- Four a year, one for each foot of a humanoid robot. It holds the front bearing of the ankle roll axis.
- Datum: the top of the foot's flat plate, under the ankle; y backward, z up. The roll axis runs along y at z = 27.
- Bearing housing: 28 mm across, on the axis, its front face at y = -31.2. Eight M2.5 threads on a 22 mm circle.
- The bearing's 16 mm outer ring is flush with that face and must be held from the front. A 10.4 mm cap turns ahead of it, and its screw is tightened from the front.
- Foot: captive M3 nuts at x = ±8, y = -46 and -64; screws from above.
- Its distance from the servo behind must be right within a few tenths.
- Load in the bearing's middle plane, y = -28.7: 235 N down or 155 N up.

An angle does this with one fold: laser-cut 5052-H32, 1.9 mm thick and 30 mm wide.

Pushed down, it stands on the foot plate. Pulled up, its base bends from the screw heads to the bearing plane, 14.5 mm: 155 x 14.5 / 18 mm³ = 125 MPa, under the yield of about 190.

The opening on the axis is 14 mm. It lets the turning cap and its screw through, yet covers 1 mm of the outer ring all round, so the plate is also the bearing's front stop. The screw circle then has 2.65 mm of metal on either side.

A folded face never lands exactly where it is drawn. The base therefore has slots, 4.8 mm long for M3, which let the upright slide along the roll axis until the bearing sits without strain. Then the four screws are tightened.

The model, in CadQuery:

```python
"""Foot upright. Origin on top of the foot's flat plate, under the ankle."""

import cadquery as cq

THICK = 1.9  # of the sheet
SET_SLOT = 4.8  # length of the M3 slots that take up the bends' scatter along a roll axis
CLEAR = {2: 2.2, 2.5: 2.7, 3: 3.2}  # clearance hole by thread
CORNER = 2
THROUGH = 250  # length of a cut that passes a whole piece
LARGE_HALF, LARGE_CIRCLE, LARGE_SCREW = 20.1, 22, 2.5  # Dynamixel EX-106+
HORN_HOLES = 8
FRAME_GAP = 5
CRADLE_GAP = 3
BEARING_W = 5
HOUSING_LIP_D = 14
RING_W = 1.2
CRADLE_FACE = LARGE_HALF + CRADLE_GAP + THICK
EAR_FACE = CRADLE_FACE + RING_W + BEARING_W  # inner face of the upright
FRAME_FACE = LARGE_HALF + FRAME_GAP + THICK
UPRIGHT_R, UPRIGHT_TOE = 15, -71
UPRIGHT_SCREWS = [(x, y) for x in (-8, 8) for y in (-46, -64)]

TOP = FRAME_FACE + UPRIGHT_R
BEND_Y, BEND_Z = -EAR_FACE - 2 * THICK, 2 * THICK  # centre of the bend

# Folded strip
upright = (
    cq.Workplane("YZ")
    .moveTo(UPRIGHT_TOE, 0)
    .lineTo(BEND_Y, 0)
    .tangentArcPoint((-EAR_FACE, BEND_Z), relative=False)
    .lineTo(-EAR_FACE, TOP)
    .lineTo(-EAR_FACE - THICK, TOP)
    .lineTo(-EAR_FACE - THICK, BEND_Z)
    .tangentArcPoint((BEND_Y, THICK), relative=False)
    .lineTo(UPRIGHT_TOE, THICK)
    .close()
    .extrude(THROUGH, both=True)
)

# Sides and round top
front = (
    cq.Workplane("XZ")
    .moveTo(-UPRIGHT_R, 0)
    .lineTo(UPRIGHT_R, 0)
    .lineTo(UPRIGHT_R, FRAME_FACE)
    .threePointArc((0, TOP), (-UPRIGHT_R, FRAME_FACE))
    .close()
    .extrude(THROUGH)
)
upright = upright.intersect(front).faces("<Y").edges("|Z").fillet(2 * CORNER)

# The horn's screw circle and centre hole
horn = cq.Workplane("XZ", origin=(0, 0, FRAME_FACE))
upright = upright.cut(horn.circle(HOUSING_LIP_D / 2).extrude(THROUGH))
upright = upright.cut(
    horn.polarArray(LARGE_CIRCLE / 2, 0, 360, HORN_HOLES)
    .circle(CLEAR[LARGE_SCREW] / 2)
    .extrude(THROUGH)
)

# M3 slots along y
upright = upright.cut(
    cq.Workplane("XY")
    .pushPoints(UPRIGHT_SCREWS)
    .slot2D(SET_SLOT, CLEAR[3], 90)
    .extrude(THROUGH, both=True)
)

result = upright
```
